- Closes the gearbox that drives a robot vacuum's brush roller. Origin: output axis at the motor flange; z points to the lid.
- Case: open rim at z 8.8, with inside radii there of 14.1, 17.3 and 13.1 about axes (0,0), (15.95,−7.44) and (36.62,−9.79), joined by tangents.
- A steel pin, 2 mm in diameter, stands on the second axis and ends at z 10.5, or 11 at its longest. The lid supports this end.
- The 40-tooth gear on that pin ends at z 8.5 and has a gate scar at radius 4 on this face.
- Two 2.2 mm screws come through the flange at (33,10) and (5.5,−26.5), reaching z 7.8 at most.
- Gear forces on the pin: 13 N at most, shared by both ends.
- Room: z 10.6 where x is below −1, elsewhere z 13.5.
- Grease inside, hair and dust outside; 200,000 a year.

The pin's far end sets the material. Its seat must keep the gear centres true when warm, so I mould the lid in nylon with 30 % glass, which is stiff and stands grease.

The plate is 1.6 mm thick and ends at z 10.4, just inside the tight room near the output. The pin needs more depth, but its axis lies where there is space, so only a small boss rises there, to z 12. The seat is 2.1 mm wide and blind, which keeps dust out and leaves room for the longest pin.

A spigot 1.3 mm deep locates the lid inside the case wall and is cut away round the large gear. On the inner face a boss stops 0.15 mm from the gear and sets its end play. A groove 0.4 mm deep round it clears the gate scar.

The screws come from the flange side, so the lid carries two posts down to the flange for their threads.

The part in CadQuery (millimetres):

```python
"""Roller gear lid."""

import math
import cadquery as cq

THIN = 1.6
DRAFT = 0.6
PILOT = 1.8
LEAD_IN = 0.4
ROLLER_STAGES = [(0.8, 12, 40), (0.8, 12, 32)]
ROLLER_DEPTH = 8.8
PIN_FLOOR, PIN_Z, PIN_OVER = 0.9, -1.5, 0.55  # the gear pins lie between two blind seats, which leave room for ISO 2338's longest
ROLLER_PIN = 12
GATE_R, GATE_GROOVE = 4, (3, 0.4)  # the scar of the gear's gate runs in a groove of the lid: width and depth
ROLLER_PLANES = [(5.7, 8.5), (1.9, 5.4)]
ROLLER_TURNS = (-25, -6.5)
ROLLER_LUGS = [(33, 10), (5.5, -26.5)]


def sin(degrees):
    return math.sin(math.radians(degrees))


def cos(degrees):
    return math.cos(math.radians(degrees))


def tan(degrees):
    return math.tan(math.radians(degrees))


def polar(r, angle, start=(0, 0)):
    return (start[0] + r * cos(angle), start[1] + r * sin(angle))


def train(stages, turns):
    """The axes of a gear train, from the output back to the motor."""
    axes = [(0, 0)]
    for (module, small, large), turn in zip(stages[::-1], turns):
        axes.append(polar(module * (small + large) / 2, turn, axes[-1]))
    return axes


ROLLER_AXES = train(ROLLER_STAGES, ROLLER_TURNS)
ROLLER_RADII = (14, 17.2, 13)


def level(z, at=(0, 0)):
    return cq.Workplane("XY", origin=(at[0], at[1], z))


def tangents(a, ra, b, rb):
    """The heading from a to b, and the angle from it to the points of tangency."""
    heading = math.degrees(math.atan2(b[1] - a[1], b[0] - a[0]))
    flare = math.degrees(math.acos((ra - rb) / math.dist(a, b)))
    return heading, flare


def link(a, ra, b, rb, z):
    """Two circles and the tangents between them."""
    heading, flare = tangents(a, ra, b, rb)
    return (
        level(z)
        .moveTo(*polar(ra, heading + flare, a))
        .threePointArc(polar(ra, heading + 180, a), polar(ra, heading - flare, a))
        .lineTo(*polar(rb, heading - flare, b))
        .threePointArc(polar(rb, heading, b), polar(rb, heading + flare, b))
        .close()
    )


def case_plan(axes, radii, z, more=0):
    """The outline around the three wheels."""
    a, b, c = axes
    ra, rb, rc = (r + more for r in radii)
    h1, f1 = tangents(a, ra, b, rb)
    h2, f2 = tangents(b, rb, c, rc)
    left1, left2 = h1 + f1, h2 + f2
    right1, right2 = h1 - f1, h2 - f2
    return (
        level(z)
        .moveTo(*polar(ra, left1, a))
        .threePointArc(polar(ra, h1 + 180, a), polar(ra, right1, a))
        .lineTo(*polar(rb, right1, b))
        .threePointArc(polar(rb, (right1 + right2) / 2, b), polar(rb, right2, b))
        .lineTo(*polar(rc, right2, c))
        .threePointArc(polar(rc, h2, c), polar(rc, left2, c))
        .lineTo(*polar(rb, left2, b))
        .threePointArc(polar(rb, (left1 + left2) / 2, b), polar(rb, left1, b))
        .close()
    )


def with_ears(axes, radii, lugs, z):
    """The gearcase's outline, with an ear at each screw."""
    plate = case_plan(axes, radii, z, THIN).extrude(THIN)
    for lug in lugs:
        axis = min(axes, key=lambda axis: math.dist(axis, lug))
        plate = plate.union(link(lug, 3, axis, 6, z).extrude(THIN))
    return plate


def gate_groove(axis, face):
    width, depth = GATE_GROOVE
    core = level(face, axis).circle(GATE_R - width / 2).extrude(depth, taper=-30)
    return level(face, axis).circle(GATE_R + width / 2).extrude(depth, taper=30).cut(core)


def spigot(axes, radii, depth, wheel):
    """Locates a lid in the wall of its case; it stops short of the wheel that runs next to the lid."""
    return (
        case_plan(axes, radii, depth, (depth - THIN) * tan(1) - 0.08)
        .extrude(-1.3, taper=10)
        .cut(case_plan(axes, radii, depth, -1.3).extrude(-1.3))
        .cut(level(depth, axes[wheel]).circle(radii[wheel] + 3.5).extrude(-1.3))
    )


def gear_lid(axes, radii, lugs, depth, wheel=0):
    posts = level(THIN).pushPoints(lugs).circle(4.6 / 2).extrude(depth - THIN, taper=-DRAFT)
    pilots = level(THIN).pushPoints(lugs).circle(PILOT / 2).extrude(depth - THIN, taper=DRAFT)
    return (
        with_ears(axes, radii, lugs, depth)
        .union(spigot(axes, radii, depth, wheel))
        .union(posts)
        .cut(pilots)
    )


axis = ROLLER_AXES[1]
mouth = ROLLER_PLANES[0][1] + 0.15
floor = PIN_Z + ROLLER_PIN + PIN_OVER
top = ROLLER_DEPTH + THIN

part = (
    gear_lid(ROLLER_AXES, ROLLER_RADII, ROLLER_LUGS, ROLLER_DEPTH, 1)
    .cut(gate_groove(axis, ROLLER_DEPTH))
    .union(level(mouth, axis).circle(4.6 / 2).extrude(ROLLER_DEPTH - mouth))
    .union(level(top, axis).circle(4.6 / 2).extrude(floor + PIN_FLOOR - top, taper=3))
)

# Seat with a lead-in at the mouth.
part = part.cut(level(mouth, axis).circle(2.1 / 2).extrude(floor - mouth))
part = part.cut(level(mouth, axis).circle((2.1 + LEAD_IN) / 2).extrude(LEAD_IN, taper=27))

result = part
```
